Needed: a seal between a robot's flat service hatch and the welded frame under it. Rain, mud splash and washing outside; electronics inside.

All sizes in mm; x = 0 at the rear deck's edge, running forward, y from the centreline.
- The hatch covers x 0 to 158, y ±165, less an open trough from x = 101 forward, ±47 wide.
- Seats in the frame: rear bar x 0 to 20; sides from y 144 outward; front wall x 152 to 158; trough walls y 47 to 50; a bar behind the trough, x 79 to 94, y ±52; two lugs x 137 to 152, y 52 to 76 on each side.
- Spacer rings, 10 across, hold the gap at 2. They stand at x = 10, 74 and 138 with y ±151.5; x = 10 with y 0 and ±76; x = 144.5 with y ±64; x = 86.5 with y 0.
- At least 30% squeeze; it must stay put when the hatch comes off.
- 40 a year.

With the gap fixed at 2 mm, a 3 mm sheet is squeezed by 33%, just over the 30% asked. I use closed-cell foam, because open cells would soak up water, with an adhesive back so that it stays on the frame when the hatch is lifted.

It is one piece cut by laser, so there are no butt joints to leak and no cutting die to buy. The outer edge follows the hatch and its notch. The window leaves 20 mm on the rear bar, 23 mm along the sides and 24 mm behind the trough. Beside the trough only 5 mm is left, because the wall under it is 3 mm thick.

The window steps round the two lugs so that their screws also pass through foam. Twelve holes of 10.5 mm clear the 10 mm rings. At the sides this leaves about 4 mm of unbroken foam between ring and window, 2 mm of it squeezed on the seat, so water coming down a screw is still outside the seal, and thread lock closes the thread below it.

The part in FreeCAD (millimetres):

```python
"""Rear gasket. The rear deck's edge, x = 0 in the brief, lies at x = -298 here."""

import FreeCAD as App
import Part
from FreeCAD import Vector

Z = Vector(0, 0, 1)
SIDES = (-1, 1)  # right, left
FOAM_T = 3
GAP_RING = 10
HULL_Y = 165
SIDE_T = 6
INNER_Y = HULL_Y - SIDE_T
STEP_X = -140
LEDGE = 15
PLINTH_X = -298
LEDGE_Y = INNER_Y - LEDGE / 2
REAR_SCREWS = (-288, -224, -160)
SLOT_Y = 47
TROUGH_X = -205
TROUGH_LEDGE_X, CROSS_SCREWS = TROUGH_X + 0.95, (-76, 0, 76)
CROSS_LEDGE_XS = (-5, 20)
HATCH_LUG = (STEP_X - SIDE_T - LEDGE / 2, 64)
HATCH_LUG_L = 24
REAR_HATCH_SCREWS = [*[(x, s * LEDGE_Y) for x in REAR_SCREWS for s in SIDES], *[(REAR_SCREWS[0], y) for y in CROSS_SCREWS], *[(HATCH_LUG[0], s * HATCH_LUG[1]) for s in SIDES],
                     (TROUGH_LEDGE_X - LEDGE / 2, 0)]  # close enough to keep the foam squeezed by 30% all round


def both(half):
    return -half, half


def outline(corners, radius):
    """A foam-thick plate through corners (x, y), counterclockwise, with its upright edges rounded."""
    points = [Vector(x, y, 0) for x, y in corners]
    plate = Part.Face(Part.makePolygon(points + points[:1])).extrude(Z * FOAM_T)
    upright = [e for e in plate.Edges if e.BoundBox.ZLength > FOAM_T / 2]
    return plate.makeFillet(radius, upright)


def oblong(xs, ys, radius):
    return outline([(xs[0], ys[0]), (xs[1], ys[0]), (xs[1], ys[1]), (xs[0], ys[1])], radius)


lug_x, lug_y = HATCH_LUG[0] - LEDGE / 2 - 2, HATCH_LUG[1] + HATCH_LUG_L / 2
window = [(PLINTH_X + CROSS_LEDGE_XS[1], 142), (STEP_X - 8, 142), (STEP_X - 8, lug_y), (lug_x, lug_y), (lug_x, SLOT_Y + 5), (TROUGH_X - 16, SLOT_Y + 5)]

gasket = oblong((PLINTH_X, STEP_X - 0.5), both(HULL_Y), 2)
gasket = gasket.cut(oblong((TROUGH_X + 8, 0), both(SLOT_Y), 6))
gasket = gasket.cut(outline([(x, -y) for x, y in window] + window[::-1], 3))
for x, y in REAR_HATCH_SCREWS:
    gasket = gasket.cut(Part.makeCylinder((GAP_RING + 0.5) / 2, FOAM_T, Vector(x, y, 0)))

result = gasket
Part.show(result)
```
